- Holds a ballast bulb deep under a 914 mm yacht and resists leeway.
- Datum: the keel rod's axis just under the mouth of the hull's seat; z up, x aft. The hull's bottom is 1 to 2 mm above z = 0.
- Seat: round-ended, centred at x = 4; 44 x 10 mm at z = 0, tapering to 41 x 7 at z = 27 and on for 1.5 mm more. It is bedded with epoxy to the fin's waxed head.
- Bulb: 1.56 kg, 38 mm in diameter, its axis at z = -331. It is parallel from x = -35 to 14, then narrows along an arc to 5 mm across at x = 139. A round-ended slot in its top, 40.4 x 6.9 and centred at x = 6, has its floor at z = -322.
- A 4 mm stainless rod runs through from the bulb and is pulled tight from above.
- Worst load: the boat held on its side, 5.4 N m at z = 0.
- Fresh water; speeds to 1.2 m/s.
- One a year.

A tapered foil with a long bore, needed once, suits printing in PA12 powder. The section shrinks from 90 x 12.3 mm at the root to 72 x 8.3 at the bulb, as the bending does. The rod runs through its thickest place.

The head is a wedge to match the seat. The rod pulls it home in its epoxy bedding, so it can't rattle, and it stops short of the seat's end. Without the bedding, 0.2 mm of print error in the width would shift it 1.8 mm along the taper, more than the 1.5 mm in hand. The wedge's foot, 44 x 10 mm, is the weakest section: 5.4 N m gives 8 MPa, against some 40 for the material. Below, a 40 x 6.5 mm tenon keys the bulb against turning.

Loose powder would stay in a 349 mm bore. It is therefore widened from 4.3 to 4.8 mm between its ends, and twelve 3.5 mm ports on one side let the powder be blown out. Epoxy goes in there later to bond the rod. The trailing edge is 1 mm thick, so it prints soundly.

The model, in build123d:

```python
"""Keel fin. Here z = 0 lies under the bulb, and the brief's datum is at z = 350."""

import functools
import math
from build123d import *

GLUE = 0.2  # bond line
FIN_ROOT, FIN_TIP = (350, 90, 12), (32, 72, 8)  # z, chord, thickness
TENON_X = 4
TENON_ROOT = (FIN_ROOT[0], 44, 10)
TENON_TIP = (377, 41, 7)
FIN_BORE = 4.3
FIN_CHANNEL = 4.8
FIN_PORTS = range(49, FIN_ROOT[0], 27)
PORT_D = 3.5
FOOT_TENON_X, FOOT_TENON_LENGTH, FOOT_TENON_WIDTH, FOOT_TENON_Z = 6, 40, 6.5, 28
BULB_D, BULB_NOSE, BULB_WAIST, BULB_TAIL, BULB_ROD_AT = 38, 65, 49, 125, 100
UP = (Align.CENTER, Align.CENTER, Align.MIN)
ALONG_Y = Rot(-90, 0, 0)
CUT = Mode.SUBTRACT


def bore(place, d, length, align=UP):
    """Cuts a hole along the z of a place in the part that is being built."""
    with Locations(place):
        Cylinder(d / 2, length, align=align, mode=CUT)


def foil(chord, thick):
    """A four-digit NACA section about its thickest place, with a blunt trailing edge."""
    def half(s):
        return 5 * thick * (0.2969 * math.sqrt(s) - 0.126 * s - 0.3516 * s**2 + 0.2843 * s**3 - 0.1036 * s**4) + 0.5 * s
    side = [((s - 0.3) * chord, half(s)) for s in (1, 0.8, 0.6, 0.4, 0.25, 0.12, 0.05, 0.012)]
    with BuildSketch() as sketch:
        with BuildLine():
            Spline(*side, (-0.3 * chord, 0), *[(x, -y) for x, y in reversed(side)])
            Line(side[0], (side[0][0], -side[0][1]))
        make_face()
    return sketch.sketch


def bulb_outline():
    """Nose, parallel waist and tail of the ballast, as (x from the keel rod, radius)."""
    r, shoulder = BULB_D / 2, BULB_NOSE - BULB_ROD_AT
    with BuildLine() as line:
        Bezier((-BULB_ROD_AT, 0), (-BULB_ROD_AT, 0.55 * r), (shoulder - 0.55 * BULB_NOSE, r), (shoulder, r))
        waist = Line((shoulder, r), (shoulder + BULB_WAIST, r))
        TangentArc(waist @ 1, (shoulder + BULB_WAIST + BULB_TAIL, 2.5), tangent=(1, 0))
    return line.line


@functools.cache
def bulb_body():
    end = BULB_NOSE + BULB_WAIST + BULB_TAIL - BULB_ROD_AT
    with BuildPart() as part:
        with BuildSketch():
            with BuildLine():
                add(bulb_outline())
                Polyline((end, 2.5), (end, 0), (-BULB_ROD_AT, 0))
            make_face()
        revolve(axis=Axis.X)
    return part.part


def wedge(top):
    """The taper of the fin's head and of its seat, from the fin's root up to a height."""
    (low, *root), (high, *tip) = TENON_ROOT, TENON_TIP
    with BuildPart() as part:
        for z in (low, top):
            with BuildSketch(Plane.XY.offset(z)):
                with Locations((TENON_X, 0)):
                    SlotOverall(*[a + (b - a) * (z - low) / (high - low) for a, b in zip(root, tip)])
        loft(ruled=True)
    return part.part


with BuildPart() as part:
    loft([Pos(0, 0, z) * foil(chord, thick) for z, chord, thick in (FIN_TIP, FIN_ROOT)])
    add(bulb_body().moved(Pos(0, 0, BULB_D / 2 + GLUE)), mode=CUT)
    # The rod draws this wedge home in the hull's seat, so that it has no play
    add(wedge(TENON_TIP[0]))
    chamfer(part.edges().group_by(Axis.Z)[-1], 0.6)
    with BuildSketch(Plane.XY.offset(FOOT_TENON_Z)):
        with Locations((FOOT_TENON_X, 0)):
            SlotOverall(FOOT_TENON_LENGTH, FOOT_TENON_WIDTH)
    extrude(amount=BULB_D + 1 - FOOT_TENON_Z)
    bore(Pos(), FIN_BORE, TENON_TIP[0] + 1)
    # Between its ends the bore is wider. The powder is blown out through its ports; epoxy is injected there round the rod, and faired off
    bore(Pos(0, 0, FIN_PORTS[0] - PORT_D), FIN_CHANNEL, FIN_ROOT[0] - FIN_PORTS[0] + PORT_D)
    for z in FIN_PORTS:
        bore(Pos(0, 0, z) * ALONG_Y, PORT_D, FIN_ROOT[2])

result = part.part
```
